Two small valve motors stand behind the cylinder of a knee damper and need a cover against rain, dust and clothing. Heights count from the step that they stand on, and depths back from the cylinder's axis. Below the step the body is 30 mm wide and 29.5 mm deep; above it only a round neck, 29.8 mm across, goes on to 37 mm. The motors are centred 21 mm back and 9 mm to each side, 12 mm deep and 10 wide, and reach 30 mm up; their encoders, 7.6 mm across, reach 35 mm. Each motor's six wires must leave forward, beside the neck. M2 holes are ready in both flanks, 12.5 mm back and 6 mm below the step. The damper rocks in a frame 53 mm wide inside. 1,500 covers a year.

The cover carries no load, so a 1.2 mm ASA moulding is enough. It is a hood, open in front and below, which slides on from behind.

Inside it is 30.1 mm wide at the back, to fit over the body, and its flanks widen forward by 0.6° so that it leaves the mould. The back stands 31 mm from the axis and slopes in to 26.8 mm over the upper 18 mm, just clear of the motors' upper edges. The roof ends at 37 mm, level with the neck, and clears the encoders by about 0.8 mm, but by only about 0.45 mm where it rounds into the back.

A notch in the roof fits round the neck with 0.3 mm of play. Beside the neck the open front leaves a gap for the wires. The screw holes are slots that open forward and widen by 5° at each edge. The two mould halves shut on those slopes, so no side slides are needed.

CAD program (CadQuery, mm):

```python
"""Servo cover. x counts back from the cylinder's axis; the step from which the brief counts heights lies at z = 91."""

import math
import cadquery as cq


def sin(degrees):
    return math.sin(math.radians(degrees))


def cos(degrees):
    return math.cos(math.radians(degrees))


def tan(degrees):
    return math.tan(math.radians(degrees))


SMALL_SCREW_D = 2
BODY_R = 15
NECK_R = 14.9
HOOD_PROFILE = [(31, 81), (31, 110), (26.8, 128)]  # the servo cover's back
HOOD_FRONT, HOOD_WALL, HOOD_CORNER, HOOD_SCREW = 9, 1.2, 4, (12.5, 85)
HOOD_HALF, HOOD_DRAFT = BODY_R + 0.05 + HOOD_WALL, 0.6
HOOD_SLOT_R, SHUT_OFF = SMALL_SCREW_D / 2 + 0.15, 5  # the screws' slots open forward by the angle at which the mould's halves shut on each other


def hood(wall=0):
    """The servo cover's outside, or with wall the room in it; it widens toward its open front."""
    (back, bottom), (_, knee), (crest, top) = HOOD_PROFILE
    half, front, draft = HOOD_HALF - wall, HOOD_FRONT - wall, tan(HOOD_DRAFT)
    rise = (back - front) * draft
    plan = (
        cq.Workplane("XY")
        .polyline([(front, -half - rise), (back, -half), (back, half), (front, half + rise)])
        .close()
        .extrude(top + 1)
    )
    return (
        cq.Workplane("XZ")
        .polyline([
            (front, bottom - wall - (back - front) * tan(3)),
            (back - wall, bottom - wall),
            (back - wall, knee),
            (crest - wall + 0.2 * wall, top - wall),
            (front, top - wall + rise),
        ])
        .close()
        .extrude(20, both=True)
        .intersect(plan)
        # the edges along both sides, and the crest between them
        .edges()
        .filter(lambda e: e.Center().x > front + 1 and e.Center().z > bottom + 1
                and (abs(e.Center().y) > half - 1 or e.Center().z > knee + 1))
        .fillet(HOOD_CORNER - wall)
    )


def hood_cutouts():
    """The notch round the cylinder, and the slots for the two screws."""
    x, z = HOOD_SCREW[0] + HOOD_SLOT_R * sin(SHUT_OFF), HOOD_SCREW[1]
    half = HOOD_SLOT_R * cos(SHUT_OFF)
    mouth = half + x * tan(SHUT_OFF)
    notch = (
        cq.Workplane("XY", origin=(0, 0, HOOD_PROFILE[-1][1] - HOOD_CORNER - 1))
        .circle(NECK_R + 0.3)
        .extrude(10)
    )
    slots = (
        cq.Workplane("XZ")
        .moveTo(0, z - mouth)
        .lineTo(x, z - half)
        .threePointArc((HOOD_SCREW[0] + HOOD_SLOT_R, z), (x, z + half))
        .lineTo(0, z + mouth)
        .close()
        .extrude(20, both=True)
    )
    return notch.union(slots)


result = hood().cut(hood(HOOD_WALL)).cut(hood_cutouts())
```
